Two worm gear motors aim a shuttlecock launcher, and each needs the same pinion: 1,600 a year. From the motor's mounting face, the 8 mm shaft stands out 22 mm, with a flat that leaves 7 mm; the sheet the motor is bolted to takes up at most the first 3 mm. The mating steel sectors are 4 mm thick and lie 24 to 28 mm from that face. They have module 1.5 and a 20° pressure angle, with 72 teeth at 67.5 mm centres and 152 teeth at 127.5 mm. Motor torque is 1.8 N m rated and 3.6 N m at peak, reversing often. The gears are greased and run indoors.

Both centre distances give 18 teeth: 2 × 67.5 / 1.5 - 72 = 18, and 2 × 127.5 / 1.5 - 152 = 18. That is just above the 17 at which a 20° tooth starts to be undercut.

The sectors lie beyond the shaft's end, so the pinion is a hub with the teeth at its far end. The hub starts 4 mm from the motor's face, clear of the sheet, and its 18 mm length covers the rest of the shaft. The teeth follow, 8 mm wide, with about 2 mm to spare on each side of the sector. At 20 mm the hub is smaller than the tooth roots at 23 mm, so the hob runs out freely.

Peak tooth force is 3.6 / 0.0135 = 267 N. On 4 mm of face that bends the tooth at about 145 MPa, fine for C45. An M4 set screw bears on the flat.

The model, in CadQuery:

```python
"""Motor pinion. z = 0 is the hub's end, 4 mm from the motor's face; the teeth are at the top."""

import math
import cadquery as cq

EDGE = 0.5
PRESSURE_ANGLE = 20
BACKLASH = 0.15
AIM_M = 1.5
PINION_TEETH = 18
PINION_HUB = 20
PINION_HUB_L = 18
PINION_FACE = 8
PINION_SCREW = 8
LARGE_MOTOR_SHAFT = 8


def polar(r, angle):
    return r * math.cos(math.radians(angle)), r * math.sin(math.radians(angle))


def tooth_gap(module, teeth, z, face):
    """One involute gap, centred on x, from z up."""
    alpha, r = math.radians(PRESSURE_ANGLE), module * teeth / 2
    base, root, tip = r * math.cos(alpha), r - module * 1.25, r + module * 1.3

    def flank(radius, side):
        a = math.acos(min(1, base / radius))
        half = (math.pi / 2 + BACKLASH / module) / teeth - math.tan(alpha) + alpha + math.tan(a) - a
        return polar(radius, side * math.degrees(half))

    low = max(base, root + 0.1)
    middle = (low + tip) / 2
    return (
        cq.Workplane("XY", origin=(0, 0, z))
        .moveTo(*flank(root, -1))
        .lineTo(*flank(low, -1))
        .threePointArc(flank(middle, -1), flank(tip, -1))
        .lineTo(tip + module, 0)
        .lineTo(*flank(tip, 1))
        .threePointArc(flank(middle, 1), flank(low, 1))
        .lineTo(*flank(root, 1))
        .close()
        .extrude(face)
    )


PINION_L = PINION_HUB_L + PINION_FACE
hub_r = PINION_HUB / 2
tip_r = AIM_M * (PINION_TEETH + 2) / 2
bore_r = LARGE_MOTOR_SHAFT / 2

# up the outside, then down the bore
pinion = (
    cq.Workplane("XZ")
    .polyline([
        (hub_r - EDGE, 0),
        (hub_r, EDGE),
        (hub_r, PINION_HUB_L),
        (tip_r, PINION_HUB_L),
        (tip_r, PINION_L),
        (bore_r + EDGE, PINION_L),
        (bore_r, PINION_L - EDGE),
        (bore_r, EDGE),
        (bore_r + EDGE, 0),
    ])
    .close()
    .revolve(360, (0, 0), (0, 1))
)

gap = tooth_gap(AIM_M, PINION_TEETH, PINION_HUB_L, PINION_FACE)
for k in range(PINION_TEETH):
    pinion = pinion.cut(gap.rotate((0, 0, 0), (0, 0, 1), k * 360 / PINION_TEETH))

screw = cq.Workplane("YZ", origin=(0, 0, PINION_SCREW)).circle(4 / 2).extrude(hub_r)
pinion = pinion.cut(screw)

result = pinion
```
